Four overhung pins carry the levelling links of each palletizing robot, 3,200 pins a year. Taking the boss face as zero, the pin sits in a 30 mm bore that runs through a boss 40 mm long in three places and 50 mm in the fourth; the back of the boss can be reached. Outward, a seal runs on 40 mm diameter from 2.5 to 8.5 mm. Two taper bearings 30 × 55 × 17, 3 mm apart, begin at 9 mm, and their inner rings must be clamped together. A cap closes the space at 57 mm. The link pulls across the pin with up to 7.2 kN, centred 30 mm out. One pin should fit all four places.

Bending is worst at the boss face: 7.2 kN × 30 mm = 216 N m, or about 81 MPa on a 30 mm section. Quenched and tempered 42CrMo4 takes that easily, and the bearing bore leaves no reason to go thicker.

A 40 mm collar, 9 mm long, does three jobs. It seats against the boss, backs the first bearing and gives the seal its land. Beyond it come the bearing seat, a short relief and an M30 × 1.5 thread, ending at 54 mm, inside the cap.

The spigot is 38 mm long, shorter than the shortest boss, so a washer and screw behind the boss can always pull the collar tight. Its M12 thread is 30 mm deep, which lets one screw length serve both boss lengths. The spigot is 0.04 mm oversize for a press fit. Spigot, seal land and bearing seat are ground in one holding to keep them in line. For that the pin turns on a 60° centre in the outer end, 10 mm across, and a 60° mouth on the M12 thread, 14 mm across; without them it would have nothing to turn on. A wheel can't grind a sharp inside corner, and one at the boss face would lie where bending is worst, so the corners at both ends of the collar have a 0.5 mm radius. It clears the 0.8 mm chamfer of the boss bores and the 1 mm corner of the bearing.

The part in build123d (millimetres):

```python
"""Link pin."""

import math
from collections import namedtuple
from build123d import *

Holes = namedtuple("Holes", "name kind face d depth spots pitch", defaults=[None])
COARSE = {3: 0.5, 4: 0.7, 5: 0.8, 6: 1, 8: 1.25, 10: 1.5, 12: 1.75, 16: 2, 24: 3}
WAYS = {"+X": (1, 0, 0), "-X": (-1, 0, 0), "+Y": (0, 1, 0), "-Y": (0, -1, 0), "+Z": (0, 0, 1), "-Z": (0, 0, -1)}
LEAD_IN = 0.8
PRESS = 0.04
BEARING_FIT = 0.02
DRILL_POINT, TAP_RUN_OUT = 140, 3  # degrees; pitches drilled beyond a thread
SUNK_HEAD = {10: 22.4, 12: 26.9}  # ISO 10642
LINK_BEARING = (30, 55, 17)
LINK_SEAL = (40, 55, 6)
LINK_NUT = (30, 45, 7)
NUT_PITCH = {30: 1.5, 40: 1.5, 50: 1.5, 60: 2}
LINK_COLLAR = 9
LINK_LIP = 3
LINK_SPIGOT = 38
Shaft = namedtuple("Shaft", "start steps bore", defaults=[0])
RELIEF_WIDE = 3
CORNER = 0.5  # radius at both ends of the collar, inside the boss's chamfer and the bearing's corner


def threaded_end(nut, start, end):
    """The bearing seat, the relief and the thread for a lock nut that bears at start."""
    return [(nut[0] + BEARING_FIT, start - RELIEF_WIDE), (nut[0] - 1.6 * NUT_PITCH[nut[0]], start), (nut[0], end)]


LINK_STACK = LINK_COLLAR + 2 * LINK_BEARING[2] + LINK_LIP
LINK_PIN = Shaft(-LINK_SPIGOT, [(LINK_BEARING[0] + PRESS, 0), (LINK_SEAL[0], LINK_COLLAR), *threaded_end(LINK_NUT, LINK_STACK, LINK_STACK + 8)])
LINK_PIN_HOLES = [Holes("retaining screw", "tap", "-Z", 12, 30, [(0, 0, LINK_PIN.start)]), Holes("centre pilot", "drill", "+Z", 5, 10, [(0, 0, LINK_PIN.steps[-1][1])])]
CENTRES = [(14, LINK_PIN.start, 1), (10, LINK_PIN.steps[-1][1], -1)]  # 60 degree cones on which the pin is ground: width across, level, way in


def turned(profile):
    return Solid.revolve(Face(Wire.make_polygon([(r, 0, z) for r, z in profile])), 360, Axis.Z)


def drill_size(holes):
    """Diameter and depth of the drill that goes first."""
    if holes.kind == "tap":
        pitch = holes.pitch or COARSE[holes.d]
        return round((holes.d - pitch) * 10 + 0.01) / 10, holes.depth + TAP_RUN_OUT * pitch
    return (holes.d - 0.2, holes.depth + 0.6) if holes.kind == "ream" else (holes.d, holes.depth)


def machine(groups):
    """Cuts these holes in the part that is being built."""
    tools = []
    for holes in groups:
        r = holes.d / 2
        if holes.kind == "bore":
            profile = [(r + LEAD_IN, 0), (r, -LEAD_IN), (r, -holes.depth), (0, -holes.depth)]
        elif holes.kind == "spot":
            profile = [(r, 0), (r, -holes.depth), (0, -holes.depth)]
        elif holes.kind == "sunk":
            head = SUNK_HEAD[holes.d - 1] / 2
            profile = [(head, 0), (r, r - head), (r, -holes.depth), (0, -holes.depth)]
        else:
            d, depth = drill_size(holes)
            pilot = [(d / 2, -holes.depth), (d / 2, -depth)] if d < holes.d else []
            profile = [(r, 0), (r, -holes.depth), *pilot, (0, -depth - d / 2 / math.tan(math.radians(DRILL_POINT / 2)))]
        tool = turned([(0, 0), *profile])
        tools += [Plane(spot, z_dir=WAYS[holes.face]).location * tool for spot in holes.spots]
    add(tools, mode=Mode.SUBTRACT, clean=False)


def shaft_profile(shaft):
    """The outline of a stepped shaft, with a lead-in on both ends and on each shoulder."""
    radii = [0, *(d / 2 for d, _ in shaft.steps), 0]
    ends = [shaft.start, *(z for _, z in shaft.steps)]
    outside = []
    for k in range(1, len(ends)):
        r, low, high = radii[k], ends[k - 1], ends[k]
        outside += [(r - LEAD_IN, low), (r, low + LEAD_IN)] if r - radii[k - 1] > 1.9 else [(r, low)]
        outside += [(r, high - LEAD_IN), (r - LEAD_IN, high)] if r - radii[k + 1] > 1.9 else [(r, high)]
    return [(shaft.bore / 2, ends[0]), *outside, (shaft.bore / 2, ends[-1])]


profile = shaft_profile(LINK_PIN)
holes = LINK_PIN_HOLES

with BuildPart() as piece:
    with BuildSketch(Plane.XZ) as half:
        with BuildLine():
            Polyline(*profile, close=True)
        make_face()
        fillet([half.vertices().sort_by_distance((LINK_BEARING[0] / 2, z))[0] for z in (0, LINK_COLLAR)], CORNER)
    revolve(axis=Axis.Z)
    machine(holes)
    add([turned([(0, z), (d / 2, z), (0, z + way * d / 2 / math.tan(math.radians(30)))]) for d, z, way in CENTRES], mode=Mode.SUBTRACT, clean=False)

result = piece.part
```
